Design the plate that joins a roll shaft to the two ears in which a robot's mast pivots. Take the shaft's axis as datum. The shaft has a 30 mm collar that passes square through the plate. On the front face stand two ears, each 15.9 mm thick and 44 mm high, centred 56 mm left and right and 45 mm above the axis; their pivot lies 25.8 mm ahead of that face. A levelling lever with a hub of 25 mm radius lies on the rear face. All of these are welded on. The steel deck is 36.5 mm below the axis, and the plate rolls ±3° over it. The mast puts 2,500 N down on the pivot. Building sites, wet; 200 a year.

The outline follows from the welds and the deck. At 140 mm wide and 74 mm above the axis, the plate stands 6 to 7 mm proud of the ears, enough for a fillet all round. Below the axis it stops at 26 mm, just past the lever's hub. When it rolls 3° its lower corner drops 3.4 mm and still clears the deck by about 7 mm.

It is laser cut from 15.88 mm S235, with a 30.2 mm hole for the collar and no machining. The thickness gives the collar a long seat and keeps the plate stiff. The load's moment is 2,500 × 0.0338 = 85 N m, and across the hole, where 110 mm of width is left, the stress is only 18 MPa. The corners have a 4 mm radius. It is blackened together with the welded cradle. Blackening alone does not keep rust off on a wet site, so the cradle must be oiled straight afterwards and again at each service.

The model, in CadQuery:

```python
"""Cradle plate."""

import cadquery as cq

THICK = 15.88
WELD_PLAY = 0.2  # a shaft in a hole that is welded round
CRADLE_W = 140
CRADLE_BELOW = 26
CRADLE_ABOVE = 74
ROLL_COLLAR_D = 30

plate = (
    cq.Workplane("XY")
    .center(0, (CRADLE_ABOVE - CRADLE_BELOW) / 2)
    .rect(CRADLE_W, CRADLE_BELOW + CRADLE_ABOVE)
    .extrude(THICK)
    .edges("|Z")
    .fillet(4)
)
bore = cq.Workplane("XY").circle((ROLL_COLLAR_D + WELD_PLAY) / 2).extrude(THICK)

result = plate.cut(bore)
```
